The lifting head of a crawler swings on two of these, 120 a year in all. Each passes a pair of 12.7 mm lugs that stand 19 apart with 20 mm reamed holes, and between them a 15 mm long bronze bush of 20 bore, pressed into the head's arm. Load is up to 19 kN across the axis, with slow swings of about 25 degrees, in sludge. It goes in from the inboard side and must come out again in the depot; a set screw in each lug can press on it.

Bending decides the diameter. With lug centres 31.7 apart and the load spread over the bush, the moment is 19,000 × (31.7 / 4 − 15 / 8) = 115,000 N mm, and a 19.8 mm pin sees 151 MPa. In 42CrMo4 that leaves ample margin for knocks and fatigue. The 0.2 of play lets the pin slide through lugs and bush by hand, even with zinc on it.

The pin is turned from bar. A 28 mm head, 5 thick, stops it against the inboard lug. At the other end a 19 mm groove takes a standard circlip for a 20 mm shaft. It lies 45.4 from the head, 1 mm more than lugs and gap, since welded lugs are never quite true. The groove is outside the loaded length, so it doesn't weaken the pin.

The shank stays plain for the set screws, and its end is chamfered by 1 mm to find the bush.

CAD program (OpenSCAD, mm):

```openscad
// Pivot pin.

$fn = 96;
eps = 0.01;

T13 = 12.7;
PIVOT_D = 20;
ARM_GAP = 19;
PIN_PLAY = 0.2;

CIRCLIP_GROOVE = 19;
CIRCLIP_SLOT = 1.3;
PIVOT_GRIP = ARM_GAP + 2 * T13 + 1;  // play for the welded lugs
PIN_R = (PIVOT_D - PIN_PLAY) / 2;
PIN_END = PIVOT_GRIP + CIRCLIP_SLOT + 4;
PIN_OUTSIDE = [[PIN_R - 1, PIN_END], [PIN_R, PIN_END - 1], [PIN_R, 0], [14, 0], [14, -4], [13, -5]];

module circlip_groove() {
    translate([0, 0, PIVOT_GRIP])
        difference() {
            cylinder(h = CIRCLIP_SLOT, r = PIVOT_D);
            translate([0, 0, -eps])
                cylinder(h = CIRCLIP_SLOT + 2 * eps, d = CIRCLIP_GROOVE);
        }
}

module pin() {
    difference() {
        rotate_extrude()
            polygon(concat(
                [[0, PIN_END]],
                PIN_OUTSIDE,
                [[0, PIN_OUTSIDE[len(PIN_OUTSIDE) - 1][1]]]
            ));
        circlip_groove();
    }
}

pin();
```
